The body of a four-jaw lathe chuck guides the jaws and the plunger that moves them. 1,200 a year. Depths are from its front face.

- Four jaws at 90°, sliding 3.7 mm: neck 36.94 mm wide, flanges 57 mm wide from 16.03 to 31.97 mm deep and out to 104.8 mm radius when open, rib 27 mm wide to 35 mm, hook web 14 mm wide to 66 mm and out to 70 mm radius.
- Each jaw tips with 1.6 kN·m, or 3.2 kN·m on uneven stock, on reactions 47 mm apart.
- Plunger, 115.94 mm diameter: stops forward at 26 mm, enters from behind.
- Rear plate: 169.98 mm register, seated at 86 mm, 5 mm engaged, three M6 on 150 mm.
- Four M12 cap screws on 133.4 mm, midway between jaws.
- Front cover: 81.8 x 7 mm flange, 55.8 mm sleeve, four M5 on 69 mm.
- Four M8 work stops on 177 mm, midway between jaws. One M10 lifting eye in the rim, 43 mm deep.
- Jaw 1 carries a line, 92 mm from the axis when open, to show its stroke.
- Swing limit 260 mm. Coolant, chips and daily grease.

Sliding wear and tipping jaws set this part. I forge it in 42CrMo4, turn it and mill the slots. Ways and bore are then hardened and ground, while the threads stay soft.

Each slot has three steps: 37 mm for the neck, 60 mm for the flanges and 28 mm for the rib. The slots run out through the rim so that a T-cutter can pass.

The lip over each flange is 16 mm thick at its root. At 3.2 kN·m the reaction is 68 kN, or 34 kN a side. Acting 6.5 mm from the root over about 35 mm of length, it bends the lip at about 150 MPa.

The plunger bore is 116 mm. The 13 mm bolt holes leave 2.2 mm of wall beside it, and 1.7 mm at the grinding undercut, so the bore cannot usefully grow.

Pockets 22 mm wide reach 71 mm radius to clear the hook webs. The outside is 210 mm, which gives the flanges support right to their outer ends, even when open.

The part in build123d (millimetres):

```python
"""Body."""

from math import radians, tan
from build123d import *

JAWS = 4
BETWEEN = 180 / JAWS  # degrees from a jaw to the holes between the jaws
EDGE = 0.5
BODY_D = 210
BODY_L = 91
RIM_CHAMFER, REAR_CHAMFER = 3, 1.5
FACE_RINGS, FACE_RING_DEEP = (98, 164), 0.5
NECK_W, WAY_W, CHANNEL_W = 37, 60, 28  # the three steps of a jaw slot
WAY_TOP, WAY_FLOOR, FLOOR = -16, -32, -36
MOUTH_BEVEL, MOUTH_L, MOUTH_R = 2, 20, 5  # bevel where the channel leaves the rim
CAVITY_D, CAVITY_Z = 116, -26
UNDERCUT_W, UNDERCUT_DEEP = 3, 0.5  # run-out of the ground cavity
POCKET_W, POCKET_AT, POCKET_Z = 22, 60, -58  # room for a hook's web
STOP_M, STOP_PCD, STOP_DEEP, STOP_SINK = 8, 177, 14, 10  # tapped holes for work stops
EYE_M, EYE_Z, EYE_DEEP, EYE_SINK, EYE_ANGLE = 10, -43, 17, 12, 135  # for a lifting eye
RECESS_D = 170
RECESS_DEEP = 5
BOLT_PCD = 133.4
BOLT_HOLE = 13
BOLT_CBORE = 20
BOLT_SEAT = 21
FIX_M = 6
FIX_COUNT = 3
FIX_PCD = 150
FIX_DEEP = 12
WEDGE_ANGLE, STROKE = 13, 16
SLOPE = tan(radians(WEDGE_ANGLE))
JAW_STROKE = STROKE * SLOPE
MARK_AT, MARK_L, MARK_W, MARK_DEEP = 92, 6, 0.7, 0.3  # stroke marks at jaw 1
COVER_D = 82
COVER_T = 7
SLEEVE_D = 56
COVER_M = 5
COVER_PCD = 69


def corners(sketch, *points):
    """The sketch's corners at these points."""
    return [sketch.vertices().sort_by_distance((*p, 0))[0] for p in points]


def mark():
    """An engraved line along y, in a face that looks along z."""
    with BuildPart() as line:
        with BuildSketch(Plane.XY.reverse()):
            SlotCenterToCenter(MARK_L, MARK_W, rotation=90)
        extrude(amount=MARK_DEEP, taper=45)
    return line.part


rim, cavity, seat = BODY_D / 2, CAVITY_D / 2, RECESS_DEEP - BODY_L
with BuildPart() as body:
    with BuildSketch(Plane.XZ) as half:
        Polygon((SLEEVE_D / 2, CAVITY_Z), (cavity, CAVITY_Z), (cavity, seat), (RECESS_D / 2, seat),
                (RECESS_D / 2, -BODY_L), (rim, -BODY_L), (rim, 0), (COVER_D / 2, 0),
                (COVER_D / 2, -COVER_T), (SLEEVE_D / 2, -COVER_T), align=None)
        chamfer(corners(half, (rim, 0)), RIM_CHAMFER)
        chamfer(corners(half, (rim, -BODY_L)), REAR_CHAMFER)
        chamfer(corners(half, (cavity, seat), (RECESS_D / 2, -BODY_L), (SLEEVE_D / 2, -COVER_T)), EDGE)
        with Locations((cavity, CAVITY_Z - UNDERCUT_W / 2)):
            Rectangle(2 * UNDERCUT_DEEP, UNDERCUT_W, mode=Mode.SUBTRACT)
        with Locations(*[(d / 2, 0) for d in FACE_RINGS]):
            RegularPolygon(FACE_RING_DEEP, 4, mode=Mode.SUBTRACT)
    revolve(axis=Axis.Z)
    # Jaw slots
    for plane in (Plane.XZ, Plane.YZ):
        with BuildSketch(plane):
            for width, top, floor in ((NECK_W, 0, WAY_TOP), (WAY_W, WAY_TOP, WAY_FLOOR), (CHANNEL_W, WAY_FLOOR, FLOOR)):
                with Locations((0, (top + floor) / 2)):
                    Rectangle(width, top - floor)
        extrude(amount=BODY_D, both=True, mode=Mode.SUBTRACT)
    with BuildSketch(Plane.XY.offset(FLOOR).reverse()):
        with PolarLocations(rim - MOUTH_BEVEL + MOUTH_R, JAWS):
            SlotCenterToCenter(MOUTH_L, 2 * MOUTH_R, rotation=90)
    extrude(amount=2 * MOUTH_BEVEL, taper=45, mode=Mode.SUBTRACT)
    # Hook pockets
    with BuildSketch(Plane.XY.offset(POCKET_Z)):
        for angle in (0, 90):
            SlotCenterToCenter(2 * POCKET_AT, POCKET_W, rotation=angle)
    extrude(amount=FLOOR - POCKET_Z, mode=Mode.SUBTRACT)
    # Holes
    with PolarLocations(BOLT_PCD / 2, JAWS, BETWEEN):
        CounterBoreHole(BOLT_HOLE / 2, BOLT_CBORE / 2, BOLT_SEAT)
        CounterSinkHole(BOLT_CBORE / 2, BOLT_CBORE / 2 + EDGE, BOLT_SEAT, 90)
    with PolarLocations(STOP_PCD / 2, JAWS, BETWEEN):
        CounterSinkHole(STOP_M / 2, STOP_SINK / 2, STOP_DEEP, 90)
    with PolarLocations(COVER_PCD / 2, JAWS, BETWEEN):
        Hole(COVER_M / 2, -WAY_TOP)
    with Locations((0, 0, seat)), PolarLocations(FIX_PCD / 2, FIX_COUNT):
        Hole(FIX_M / 2, FIX_DEEP)
    with Locations(Rot(0, 0, EYE_ANGLE) * Pos(rim, 0, EYE_Z) * Rot(0, 90, 0)):
        CounterSinkHole(EYE_M / 2, EYE_SINK / 2, EYE_DEEP, 90)
    # The line on master jaw 1 stands at these marks when fully open and fully shut
    with Locations(*[(x, -(NECK_W + MARK_L) / 2) for x in (MARK_AT, MARK_AT - JAW_STROKE)]):
        add(mark(), mode=Mode.SUBTRACT)

result = body.part
```
